Design the turning fork of a camera head. It hangs from a pan servo's horn and carries a tilting cradle.

Measure from the pan axis, at the underside of the pan horn's arms (z = 0), x to the left.

- Pan horn: arms along x, M2 screws at x = ±13. Its 7.2 mm hub points down. The servo's collar ends at z = −2.7.
- Tilt axis: along x, at z = 24.5.
- Tilt horn: its inner face lies at x = −22.5 and its single arm hangs down. 7.2 mm hub on the axis, pointing inward; M2 screws 9 and 14.5 mm below.
- Idle pivot on the left: a 3 mm nylon push rivet, 3.1 mm across its shank, with 5.3 mm of grip, which also passes a 3.3 mm hole in the cradle's 1.5 mm cheek.
- Cradle: outer faces at x = −16 and 19; weighs about 30 g.
- Either servo can stall at 0.15 N·m.
- There is no access for nuts behind the horns.
- 3,000 a year, used indoors.

Two supports on one tilt axis, above a flat seat for the pan horn, make a U. It is laser-cut from 1.5 mm aluminium 5052 and bent. The floor lies under the horn's arms and still clears the servo's collar by 1.2 mm.

The right arm's outer face must meet the tilt horn at 22.5 mm. I put the left arm at the same distance, which leaves 2 mm beside the cradle and suits the rivet's grip.

Nuts can't be reached, so the horn screws go into M2 threads in the sheet. The tilt horn's hub is free in its hole, so the two tilt screws, 5.5 mm apart, take the stall torque as a couple: 150 / 5.5 = 27 N each, little for almost four turns of thread.

The hub holes are 7.5 mm, so the hubs pass freely. The rivet's hole is 3 mm and grips it, so that the cradle turns on the rivet. Bending scatters the arms, so this hole is drilled afterwards in a jig, in line with the horn's. The arms are 26 mm deep with cut top corners.

CAD program (OpenSCAD, mm):

```openscad
// Yoke. About the pan axis, with its underside on z = 0. The brief's z = 0 is the floor's top, at z = 1.5 here.

$fn = 96;
eps = 0.01;

T = 1.5;
BEND_R = 1.5;
KNEE = BEND_R + T;  // outside radius of a bend
ROOF_Z = 79;
SERVO_EAR_T = 2.5;
HORN_Z = 13.5;
HORN_HUB_D = 7.2;
PAN_HORN_SCREWS = [-13, 13];
TILT_HORN_SCREWS = [9, 14.5];
TILT_Z = 113;
YOKE_HALF_W = 22.5;
YOKE_D = 26;
YOKE_TOP = 123.5;
YOKE_CHAMFER = 6.5;
CORNER_R = 2;
PAN_SERVO_Z = ROOF_Z - T - SERVO_EAR_T;  // underside of the pan servo's ears, which lie under a sheet whose top is at ROOF_Z
YOKE_Z = PAN_SERVO_Z + HORN_Z - T;
RIVET_D = 3;

flat_x = YOKE_HALF_W - KNEE;
half = YOKE_D / 2;
top = YOKE_TOP - YOKE_Z;
pivot = TILT_Z - YOKE_Z;

// One face of the bent sheet, seen from the front, as a filled U up to height z.
module bend_outline(r, z) {
    hull() {
        for (x = [-flat_x, flat_x])
            translate([x, KNEE]) circle(r);
        translate([-flat_x - r, KNEE]) square([2 * (flat_x + r), z - KNEE]);
    }
}

module sheet() {
    rotate([90, 0, 0])
        linear_extrude(YOKE_D + 2, center = true)
            difference() {
                bend_outline(KNEE, top + 1);
                bend_outline(BEND_R, top + 2);
            }
}

// The yoke's side: x is y, y is z. It runs on below the floor, so that only the top corners are rounded.
module side_outline() {
    offset(r = CORNER_R) offset(delta = -CORNER_R)
        polygon([
            [-half, -CORNER_R - 1],
            [half, -CORNER_R - 1],
            [half, top - YOKE_CHAMFER],
            [half - YOKE_CHAMFER, top],
            [-half + YOKE_CHAMFER, top],
            [-half, top - YOKE_CHAMFER]
        ]);
}

// A hole through the floor.
module floor_hole(x, d) {
    translate([x, 0, -eps]) cylinder(d = d, h = T + 2 * eps);
}

// A hole through the arm whose low-x face is at x.
module arm_hole(x, z, d) {
    translate([x - eps, 0, z]) rotate([0, 90, 0]) cylinder(d = d, h = T + 2 * eps);
}

difference() {
    intersection() {
        sheet();
        rotate([90, 0, 90])
            linear_extrude(2 * YOKE_HALF_W + 2, center = true)
                side_outline();
    }

    floor_hole(0, HORN_HUB_D + 0.3);
    for (x = PAN_HORN_SCREWS)
        floor_hole(x, 2);  // tapped M2

    arm_hole(YOKE_HALF_W - T, pivot, RIVET_D);

    arm_hole(-YOKE_HALF_W, pivot, HORN_HUB_D + 0.3);
    for (r = TILT_HORN_SCREWS)
        arm_hole(-YOKE_HALF_W, pivot - r, 2);  // tapped M2
}
```
